Please design the rear wall of a charcoal firebox. Datum: mid-length, at floor level, on the wall's outside face.

The rim is at 295 mm. The end walls' inner faces are 768.4 mm apart. Each end wall has 18 mm lips turned inwards at floor and rim, which leave 734 mm between their tips. M6 screws come through the end walls 20 mm inside the datum face, at heights 79, 175, 237, 259 and 281.

Two lid hinges bolt to the outside, each with M6 screws 330 mm from the middle at heights 248 and 270. Thick angles behind them take the hinge moment to the corners. A 720 mm long grate ledge is spot welded under the rim and brings about 100 N.

The wall faces burning charcoal and stands outdoors. We need 20,000 a year.

The corner angles take the hinge moment, so the wall itself only has to close the box and hold up the ledge. 0.8 mm DC01 does that once its edges are folded. It is pierced and blanked in a die, folded, and coated with heat-resistant silicone powder after the ledge is welded on.

Lips 18 mm wide run along floor and rim. They stiffen the long edges, and the upper one is the seat for the ledge's welds. They are 732 mm long, so they pass between the end walls' lips with 1 mm to spare at each end.

The side flanges lie flat inside the end walls. They are 38 mm deep, which leaves 18 mm of steel beyond the screw line. They are 289 mm high, 3 mm short of floor and rim, so the corners stay open for folding. All screw holes are 6.6 mm.

The model, in CadQuery:

```python
"""Rear panel, with its inside towards +x. The origin is on the ground under the firebox's middle, so the brief's datum is at (-243, 0, 590)."""

import cadquery as cq

X, Y = 243, 385  # half depth, half length
RIM, FLOOR = 885, 590
T = 0.8
LIP, FLANGE = 18, 38  # lips at floor and rim, corner flanges
M6 = 6.6
BOLT_X = 223
CORNER_Z = (871, 849, 827)
LEG_BOLT_Z = (765, 669)
HINGE_Y = 330
HINGE_Z = 881
LOWER_BOLTS = (-21, -43)
SIDES = (-1, 1)


def folded(plane, bends, depth, length, width):
    """A channel of sheet, open towards +x, bent to an inside radius T along the bends' axis."""
    middle = (FLOOR + RIM) / 2
    outside = (
        cq.Workplane(plane, origin=(-X, 0, middle))
        .box(depth, length, width, centered=(False, True, True))
        .edges(f"{bends} and <X")
        .fillet(2 * T)
    )
    inside = (
        cq.Workplane(plane, origin=(-X + T, 0, middle))
        .box(depth, length - 2 * T, width, centered=(False, True, True))
        .edges(f"{bends} and <X")
        .fillet(T)
    )
    return outside.cut(inside)


LOWER_HINGE_BOLTS = [(s * HINGE_Y, HINGE_Z + z) for s in SIDES for z in LOWER_BOLTS]

# wall with lips at floor and rim, and flanges that lie inside the end panels
panel = folded("XZ", "|Y", LIP, RIM - FLOOR, 2 * (Y - LIP - 1)).union(
    folded("XY", "|Z", FLANGE, 2 * (Y - T), RIM - FLOOR - 6)
)

corner_holes = (
    cq.Workplane("XZ")
    .pushPoints([(-BOLT_X, z) for z in CORNER_Z + LEG_BOLT_Z])
    .circle(M6 / 2)
    .extrude(Y, both=True)
)
hinge_holes = (
    cq.Workplane("YZ", origin=(-X, 0, 0))
    .pushPoints(LOWER_HINGE_BOLTS)
    .circle(M6 / 2)
    .extrude(2 * T, both=True)
)

result = panel.cut(corner_holes).cut(hinge_holes)
```
